On the robot's forearm sits a small valve station for the gripper. Design the piece that carries it, so that it can be plumbed and tested on the bench and a plain cover goes on last.

Datum lies on the forearm's flat pad, 4 mm below its middle: x toward the wrist, y up, z outward. M5 threads are at x = ±90, y = −18 and 26. A cable bush with a 35 mm flange stands on the pad at (20, 4). The cover is 236 by 138 inside and 62 deep, centred on the datum; its top and rear sides are only lips, which end at z = 49, and all that faces up or back must stay below them.

To carry: a valve 120 long on two M3 screws 32 apart; a 62 by 36 board on press-in standoffs, 54 by 28; two M12 air outlets and a tool socket (20 mm body, four M4 on 42 by 28), all facing up; an M12 silencer, 26 across, facing back. Fittings weigh under 1 kg, but the arm moves fast. 300 a year.

If the fittings sat in the cover, every service would mean undoing hoses. So this plate has two walls of its own, one on top for outlets and socket and one at the rear for the silencer, and the cover carries nothing.

It is one piece of 3 mm DC01, laser-cut and folded twice. Three millimetres gives six turns of M3 thread, enough for the valve and for four cover screws without nuts. The walls are 60 high, inside the cover's 62, and their outer faces lie at y = 69 and x = −118, so the cover fits against them. The bends have a 3 mm inside radius. At the corner the walls close to a 0.5 mm gap, with a relief at the foot so that the folds don't tear.

A 37 mm hole clears the bush's flange and lets the plate lie flat on the pad. The outlets are 22 mm apart, which lets a 17 mm hexagon turn.

The part in CadQuery (millimetres):

```python
"""Box plate."""

import math
import cadquery as cq

CLEAR = {3: 3.4, 4: 4.5, 5: 5.5, 6: 6.6, 8: 9, 10: 11}
BUSH_FLANGE = 35
STANDOFF_D = 4.2
BOX_L = 240
BOX_H = 142
BOX_T = 2
TRAY_T = 3
TRAY_WALL = 60
TRAY_SCREW = 54
TRAY_SCREW_D = 3
TRAY_HOLES, BOX_WAY = [(x, z) for x in (-90, 90) for z in (-18, 26)], (20, 4)  # screws and cable way, about the box's middle
BOX_TOP_SCREWS, BOX_REAR_SCREWS = (-90, 20), (-20, 40)
OUTLETS = ((-23, 30), (-45, 30))
SILENCER_AT = (-50, 27)
TOOL_SOCKET = (82, 29)
TOOL_SOCKET_PITCH = (42, 28)
VALVE_AT, VALVE_HOLES = (-24, -42), (-16, 16)
TOOL_BOARD_AT = (78, -45)
TOOL_BOARD_HOLES = [(x, y) for x in (-27, 27) for y in (-14, 14)]

UNION_THREAD = 12
BOX_GAP = 0.5
BOX_RELIEF = 1
SOCKET_STUDS = [(TOOL_SOCKET[0] + u * TOOL_SOCKET_PITCH[0] / 2, TOOL_SOCKET[1] + v * TOOL_SOCKET_PITCH[1] / 2) for u in (-1, 1) for v in (-1, 1)]  # screws from inside, under dome nuts


def folded(plane, half, height, t, length):
    """A bend of radius t and its wall: the outer corner lies at (half, 0), and the wall rises along the sketch's y."""
    x, y = half - 2 * t, 2 * t  # centre of the bend
    c = math.sqrt(0.5)
    return (
        cq.Workplane(plane)
        .moveTo(x, 0)
        .threePointArc((x + 2 * t * c, y - 2 * t * c), (half, y))
        .lineTo(half, height)
        .lineTo(half - t, height)
        .lineTo(half - t, y)
        .threePointArc((x + t * c, y - t * c), (x, t))
        .close()
        .extrude(length)
    )


def drill(body, plane, holes):
    """Holes (d, spots) through the wall whose outside lies on the plane."""
    for d, spots in holes:
        body = body.copyWorkplane(cq.Workplane(plane)).pushPoints(spots).circle(d / 2).cutBlind(TRAY_T)
    return body


TRAY_X, TRAY_Y = BOX_L / 2 - BOX_T, BOX_H / 2 - BOX_T  # outside of the walls
TRAY_FLOOR = 2 * TRAY_T - TRAY_X, TRAY_X - BOX_GAP, BOX_GAP - TRAY_Y, TRAY_Y - 2 * TRAY_T
TRAY_REAR_END = TRAY_Y - TRAY_T - BOX_GAP
TRAY_STANDOFFS = [(TOOL_BOARD_AT[0] + x, TOOL_BOARD_AT[1] + y) for x, y in TOOL_BOARD_HOLES]
VALVE_SCREWS = [(VALVE_AT[0] + x, VALVE_AT[1] - 8) for x in VALVE_HOLES]
TRAY_CUTS = [
    (CLEAR[5], TRAY_HOLES),
    (BUSH_FLANGE + 2, [BOX_WAY]),
    (TRAY_SCREW_D, VALVE_SCREWS),
    (STANDOFF_D, TRAY_STANDOFFS),
]
TRAY_TOP_CUTS = [
    (UNION_THREAD + 0.2, OUTLETS),
    (21, [TOOL_SOCKET]),
    (CLEAR[4], SOCKET_STUDS),
    (TRAY_SCREW_D, [(x, TRAY_SCREW) for x in BOX_TOP_SCREWS]),
]
TRAY_REAR_CUTS = [
    (UNION_THREAD + 0.2, [SILENCER_AT]),
    (TRAY_SCREW_D, [(y, TRAY_SCREW) for y in BOX_REAR_SCREWS]),
]

x0, x1, y0, y1 = TRAY_FLOOR
tray = cq.Workplane("XY", origin=(x0, y0, 0)).box(x1 - x0, y1 - y0, TRAY_T, centered=False)
tray = tray.union(folded(cq.Plane((x0, 0, 0), (0, 1, 0), (1, 0, 0)), TRAY_Y, TRAY_WALL, TRAY_T, x1 - x0))
tray = tray.union(folded(cq.Plane((0, y0, 0), (-1, 0, 0), (0, 1, 0)), TRAY_X, TRAY_WALL, TRAY_T, y1 - y0))

# the walls reach on to close their corner
corner_z = 2 * TRAY_T + BOX_RELIEF
tray = tray.union(
    cq.Workplane("XY", origin=(-TRAY_X, TRAY_Y - TRAY_T, corner_z))
    .box(3 * TRAY_T, TRAY_T, TRAY_WALL - corner_z, centered=False)
)
tray = tray.union(
    cq.Workplane("XY", origin=(-TRAY_X, TRAY_REAR_END - 3 * TRAY_T, corner_z))
    .box(TRAY_T, 3 * TRAY_T, TRAY_WALL - corner_z, centered=False)
)

tray = drill(tray, cq.Plane((0, 0, 0), (1, 0, 0), (0, 0, 1)), TRAY_CUTS)
tray = drill(tray, cq.Plane((0, TRAY_Y, 0), (1, 0, 0), (0, -1, 0)), TRAY_TOP_CUTS)
tray = drill(tray, cq.Plane((-TRAY_X, 0, 0), (0, 1, 0), (1, 0, 0)), TRAY_REAR_CUTS)

result = tray
```
